Please design the flank that closes one side of a stacker's cabinet, between the removable rear cover and the mast. One per truck, 200 a year.

Measure from the cabinet's rear, the truck's centreline and the floor.
- The mast rail's outer side is at 360, from 252 to 372 forward. The gap beside it must be closed.
- The cabinet's inner wall, from 246 to 252 forward, ends at 412 from the centreline and joins the flank.
- The rear cover, about 20 kg, slides on from behind. Its foot has a lip that reaches 18 forward and rests on an upright tongue of the base, 10 to 15 forward and 145 high, between the scanners. Its inner faces lie 415 from the centreline, and it reaches 210 forward and from 145 to 1,195 high. It has an inward M8 stud, 9 across its collar, at 190 forward and 1,080 high. M6 screws hold it at 192 forward, 180, 660 and 1,150 high.
- Above it a cap reaches to 1,400. Its front is open at 365 forward, and its side leans inward by 3 degrees.
- Scanners look out below 145, which must stay free.

This is a light closing panel, so it is one piece of 3 mm S235 sheet, laser-cut and folded once. The side runs from 172 to 365 mm forward, which puts 38 mm of it under the rear cover. The flange turns in at the front and ends against the rail, and the fold stiffens the long edge.

The panel begins at 145 mm, above the scanners' view, and its side is 1,050 mm high like the cover. The flange alone runs on, up to 1,397 mm, where it closes the cap's open front. Its outer edge slopes inward there to follow the cap's leaning side.

To hang the cover single-handed, the stud needs a guide. A slot 9.5 mm high opens at the panel's rear edge, with a mouth flared at 45 degrees. The fitter holds the cover upright, finds the mouth and pushes. The lip at the cover's foot comes over the base's tongue only in the last 8 mm, and until then he must hold the foot up. The tongue then carries most of the weight, and the stud keeps the cover from tipping forward. The slot is level, so nothing but friction keeps the cover from sliding back out: he holds it with one hand until a screw is in on each side. The screws go into three weld nuts, whose collars sit in 8 mm holes, because 3 mm of sheet is thin for an M6 thread that is used at every service.

The model, in build123d:

```python
"""Near side plate. x runs forward from the cabinet's rear, and z up from the panel's foot, 145 above the floor; the near side lies on -y."""

from build123d import *

T3 = 3.04
WELD_NUT_HOLE = 8
BASE_TOP = 100
LEG_Y = 250
LEG_W = 100
FOOT_T = 15
OUTER_WIDE = 45
OUTER_Y = LEG_Y + LEG_W / 2 + FOOT_T
OUTER_BACK = OUTER_Y + OUTER_WIDE
CAB_HALF, CAB_FRONT, CAB_TOP, SIDE_X, SIDE_R = 415, 365, 1400, 172, 3
SCAN_SLOT = 45  # between base and covers; the rear scanners' windows, 42 high, stand wholly in it and are wiped through it
COVER_Z = BASE_TOP + SCAN_SLOT
COVER_H = 1050
HANGER_X, HANGER_Z, HANGER_SLOT = 190, 1080, 9.5  # the cover's two studs slide into the side plates
COVER_SCREW_X, COVER_SCREWS_Z = 192, (180, 660, 1150)
CAP_WALL = 2.5
DOWN = (Align.CENTER, Align.CENTER, Align.MAX)


def outline(points, plane=Plane.XY):
    """A sketch through corners (x, y) or (x, y, radius)."""
    if sum(a[0] * b[1] - b[0] * a[1] for a, b in zip(points, points[1:] + points[:1])) < 0:
        points = points[::-1]
    with BuildSketch() as flat:
        Polygon(*[p[:2] for p in points], align=None)
        for p in points:
            if len(p) > 2:
                fillet(flat.vertices().sort_by_distance((*p[:2], 0))[0], p[2])
    return plane * flat.sketch


def bent(path, t, r, plane=Plane.XY):
    """The section of a sheet that lies to the left of path, with inside radius r at each bend."""
    ways = [(Vector(b) - Vector(a)).normalized() for a, b in zip(path, path[1:])]
    near, far = [], []
    for p, a, b in zip(path, [ways[0], *ways], [*ways, ways[-1]]):
        q = Vector(p) + Vector(-a.Y - b.Y, a.X + b.X) * (t / (1 + a.dot(b)))
        turn = a.cross(b).Z
        radii = [(), ()] if abs(turn) < 1e-6 else [(r + t,), (r,)] if turn > 0 else [(r,), (r + t,)]
        near.append((*p, *radii[0]))
        far.append((q.X, q.Y, *radii[1]))
    return outline(near + far[::-1], plane)


def holes(points, d, plane=Plane.XY, depth=None):
    """Through holes square to a plane, or blind ones of that depth under it."""
    with Locations(*[plane.location * Pos(*p) for p in points]):
        if depth:
            Cylinder(d / 2, depth, align=DOWN, mode=Mode.SUBTRACT)
        else:
            Hole(d / 2)


side = -1

edge, top = CAB_HALF - T3 - SIDE_R, CAB_TOP - CAP_WALL - 0.5
with BuildPart() as plate:
    extrude(bent([(CAB_FRONT, OUTER_BACK), (CAB_FRONT, CAB_HALF), (SIDE_X, CAB_HALF)], T3, SIDE_R), COVER_H)
    extrude(outline([(OUTER_BACK, COVER_H), (edge, COVER_H), (edge - 7, top - COVER_Z, 10), (OUTER_BACK, top - COVER_Z)], Plane.YZ.offset(CAB_FRONT - T3)), T3)
    holes([(COVER_SCREW_X, z - COVER_Z) for z in COVER_SCREWS_Z], WELD_NUT_HOLE, Plane.XZ)
    with BuildSketch(Plane.XZ.offset(-CAB_HALF)):
        with Locations((SIDE_X, HANGER_Z - COVER_Z)):
            SlotCenterToCenter(2 * (HANGER_X + 1 - SIDE_X), HANGER_SLOT)
            Rectangle(2 * HANGER_SLOT, 2 * HANGER_SLOT, rotation=45)
    extrude(amount=T3, mode=Mode.SUBTRACT)
    if side < 0:
        mirror(about=Plane.XZ, mode=Mode.REPLACE)

result = plate.part
```
